Each pole of a 250 A circuit breaker needs a strip that bends with the heat of the current and pushes a trip bar on overload: it must hold at 1.05 times rated current and trip at 1.3 times. It lies flat against an upright heater, 18 mm wide and at about 125 °C under rated current, on a 3 mm rivet; 32 mm above the rivet it carries an M3 calibration screw, which needs about 9 N to turn the bar (69 N mm on an arm of 8 mm). The heater's lower bend starts 5.5 mm below the rivet, the cover is 36.5 mm above it, and the ears of a magnet's armature leave 16.6 mm of width, while 100,000 three-pole breakers a year take 300,000 strips.

Between 1.05 and 1.3 times rated current the heat grows by (1.3 / 1.05)² = 1.5, and the bend must show that difference clearly. Over 32 mm of free length, clad strip 1 mm thick should bend about 1.4 mm at the lower current and 2.0 mm at the higher. The screw is set to trip between them, at 1.7 mm; these bends are estimates still to be tested. The side that expands more faces the heater, so the tip moves toward the bar.

The strip is 14 mm wide at the rivet, where bending is greatest: 9 x 32 / (10.9 / 6) = 158 MPa beside the 3.1 mm hole. Higher up it tapers to 8 mm, as the bending fades toward the screw. It ends 5 mm below the rivet, before the heater's bend begins.

One millimetre of sheet would hold only two turns of an M3 thread. A collar drawn 0.8 mm high gives more than three. Piercing, collar and outline are all made in the die.

The model, in FreeCAD:

```python
"""Bimetal, drawn flat: y runs up the strip from the breaker's back, 17 mm below the rivet, and the collar's side, -z, faces the trip bar."""

import math

import FreeCAD as App
import Part
from FreeCAD import Vector

PLAY = 0.1
TRIP_BAR = (-29, 41)
PIN_D = 3
PADDLE = (-3.4, 8)
RIVET_Z = 17
BIMETAL_W = 14
BIMETAL_T = 1
COLLAR_H = 0.8
SET_SCREW_AT = (TRIP_BAR[0] + PADDLE[0] - 0.4, TRIP_BAR[1] + PADDLE[1])
BIMETAL_OUTLINE = [(-BIMETAL_W / 2, 12, 1), (BIMETAL_W / 2, 12, 1), (BIMETAL_W / 2, 30, 5), (4, 52.8, 2), (-4, 52.8, 2), (-BIMETAL_W / 2, 30, 5)]


def outline(corners):
    """A polygon with its corners rounded."""
    points = [Vector(x, y, 0) for x, y, radius in corners]
    arcs = []
    for i, (x, y, radius) in enumerate(corners):
        corner = points[i]
        u = (points[i - 1] - corner).normalize()
        v = (points[(i + 1) % len(points)] - corner).normalize()
        half = u.getAngle(v) / 2
        setback = radius / math.tan(half)
        middle = corner + (u + v).normalize() * (radius / math.sin(half) - radius)
        arcs.append(Part.Arc(corner + u * setback, middle, corner + v * setback).toShape())

    edges = []
    for i, arc in enumerate(arcs):
        following = arcs[(i + 1) % len(arcs)]
        start = arc.valueAt(arc.LastParameter)
        end = following.valueAt(following.FirstParameter)
        edges += [arc, Part.LineSegment(start, end).toShape()]
    return Part.Face(Part.Wire(edges))


def stamping(corners, thickness, holes=()):
    """A flat piece about its middle plane; each hole is a centre and a diameter."""
    piece = outline(corners).extrude(Vector(0, 0, thickness))
    for (x, y), d in holes:
        piece = piece.cut(Part.makeCylinder(d / 2, thickness + 2, Vector(x, y, -1)))
    return piece.translated(Vector(0, 0, -thickness / 2))


bimetal = stamping(BIMETAL_OUTLINE, BIMETAL_T, [((0, RIVET_Z), PIN_D + PLAY)])

# drawn collar, tapped M3
collar_base = Vector(0, SET_SCREW_AT[1], -BIMETAL_T / 2 - COLLAR_H)
collar = Part.makeCylinder((3 + BIMETAL_T) / 2, COLLAR_H, collar_base)
bimetal = bimetal.fuse(collar).removeSplitter()
bimetal = bimetal.cut(Part.makeCylinder(1.5, BIMETAL_T + COLLAR_H + 2, collar_base - Vector(0, 0, 1)))

result = bimetal
Part.show(result)
```
